Four of these beams run front to back in a cabinet frame and carry the equipment rails; 12,000 are needed a year. Datum: the vertical plane where the rail bears (x = 0, outward positive), the middle of the frame's depth (y), and the outer face of the roof or floor (z).

- Rails bolt against x = 0 with M6 screws at z = 27.5, anywhere from y = -240 to 240 in 20 mm steps, up to 240 N each.
- Roof or floor sheet fills z = 0 to 1.2; M6 screws come through it at x = 14, y = ±194.5 and ±248.5.
- Uprights stand on z = 38, from x = 24 to 48 and y = ±232.5 to ±286.5. Each corner passes 57 Nm through a joining piece at y = ±232.5 to ±269.5, reaching x = 44.
- Front and rear beams reach across the ends, from y = ±269.5 outward, and are welded on.
- A removable side's inner edge rests at x = 32, z = 39.5 to 47.5. It must be stopped 1.5 mm further in.
- Air from outside must pass along z.

One folded channel does all of this: a web at x = 0 for the rail, a foot on the tray, a top flange at z = 38 under the upright, and an 11 mm upstand whose face at x = 30.5 stops the side.

At 12,000 a year a die pays. It pierces and blanks the 1.21 mm DC01 and draws the screw holes into collars, which are tapped M6. A collar is 2.7 mm deep, nearly three threads; plain sheet would give one. Three brake bends follow, then welding into the frame and powder coating with it, the threads plugged to keep the powder out.

There are 25 rail holes and four tray holes, and the beam is symmetrical about its middle, so one piece fits every position. At each end, 37 mm ears take the joining piece: they widen the foot to x = 44 and the flange to x = 42.1, so that its 1.9 mm plate can rise past the flange into the upright. The upstand is 456 mm long and stops short of them. A 320 × 20 mm window in the top flange lets air rise from the channel's open side.

The model, in FreeCAD:

```python
"""Depth beam. About its web and the tray's outer face; the upstand stops the side panel, the ears take the joining pieces."""

import FreeCAD as App
import Part
from FreeCAD import Vector

T = 1.21
CORNER_T = 1.9
TAP_D, TAP_H = 6, 1.5  # drawn collars, tapped M6
WIDTH = 598
FRAME_D = 573
SKIRT = 38
SIDE = WIDTH / 2
END = FRAME_D / 2
TRAY_SCREW_X, TRAY_SCREW_Y = 265, (-248.5, -194.5, 194.5, 248.5)
POST_D = 54
BEAM_X, BEAM_L, BEAM_FOOT, UPSTAND, UPSTAND_L = 251, 539, 26, 49, 456
BEAM_HOLES, BEAM_PITCH, BEAM_HOLE_Z, BEAM_WINDOW = 25, 20, 27.5, (20, 320)
CORNER_X = 44
CORNER_Y = (END - POST_D, BEAM_L / 2)
PANEL_D = 16
OVERTRAVEL = 1.5  # how far past its resting place a side can be pushed
BEAM_TOP = SIDE - PANEL_D - OVERTRAVEL - T - BEAM_X


def block(x, y, z):
    """The box between three pairs of limits."""
    size = [abs(b - a) for a, b in (x, y, z)]
    return Part.makeBox(*size, Vector(min(x), min(y), min(z)))


def beam_threads(diameter):
    """A depth beam's tapped collars: the row for the rails in its web, and those for the tray in its foot."""
    web = [
        Part.makeCylinder(
            diameter / 2, T + TAP_H,
            Vector(0, (i - (BEAM_HOLES - 1) / 2) * BEAM_PITCH, BEAM_HOLE_Z), Vector(1, 0, 0),
        )
        for i in range(BEAM_HOLES)
    ]
    foot = [
        Part.makeCylinder(diameter / 2, T + TAP_H, Vector(TRAY_SCREW_X - BEAM_X, y, T))
        for y in TRAY_SCREW_Y
    ]
    return web + foot


# Cross-section of folded sheet, T thick
section = [
    (BEAM_TOP, UPSTAND), (BEAM_TOP, SKIRT), (0, SKIRT), (0, T), (BEAM_FOOT, T),
    (BEAM_FOOT, 2 * T), (T, 2 * T), (T, SKIRT - T), (BEAM_TOP + T, SKIRT - T), (BEAM_TOP + T, UPSTAND),
]
outline = Part.makePolygon([Vector(x, -BEAM_L / 2, z) for x, z in section + section[:1]])
beam = Part.Face(outline).extrude(Vector(0, BEAM_L, 0))

# Bends: T inside, 2 * T outside
for x, z, radius in (
    (BEAM_TOP, SKIRT, T), (BEAM_TOP + T, SKIRT - T, 2 * T),
    (T, SKIRT - T, T), (0, SKIRT, 2 * T),
    (T, 2 * T, T), (0, T, 2 * T),
):
    corner = Vector(x, 0, z)
    edge = min(beam.Edges, key=lambda e: e.CenterOfMass.distanceToPoint(corner))
    beam = beam.makeFillet(radius, [edge])

for s in (1, -1):
    ear_y = [s * y for y in CORNER_Y]
    beam = beam.cut(block((BEAM_TOP - T, BEAM_TOP + T), (s * UPSTAND_L / 2, s * BEAM_L), (0, UPSTAND)))
    beam = beam.fuse(block((BEAM_FOOT, CORNER_X), ear_y, (T, 2 * T)))
    beam = beam.fuse(block((BEAM_FOOT, CORNER_X - CORNER_T), ear_y, (SKIRT - T, SKIRT)))
beam = beam.removeSplitter()

window_x = (BEAM_TOP + T) / 2
window_r = BEAM_WINDOW[0] / 2
window_end = BEAM_WINDOW[1] / 2
a = Vector(window_x + window_r, window_r - window_end, SKIRT)
b = Vector(window_x + window_r, window_end - window_r, SKIRT)
c = Vector(window_x - window_r, window_end - window_r, SKIRT)
d = Vector(window_x - window_r, window_r - window_end, SKIRT)
window = Part.Wire([
    Part.LineSegment(a, b).toShape(),
    Part.Arc(b, Vector(window_x, window_end, SKIRT), c).toShape(),
    Part.LineSegment(c, d).toShape(),
    Part.Arc(d, Vector(window_x, -window_end, SKIRT), a).toShape(),
])
beam = beam.cut(Part.Face(window).extrude(Vector(0, 0, -T)))

beam = beam.multiFuse(beam_threads(TAP_D + T))
beam = beam.cut(beam_threads(TAP_D))

result = beam.removeSplitter()
Part.show(result)
```
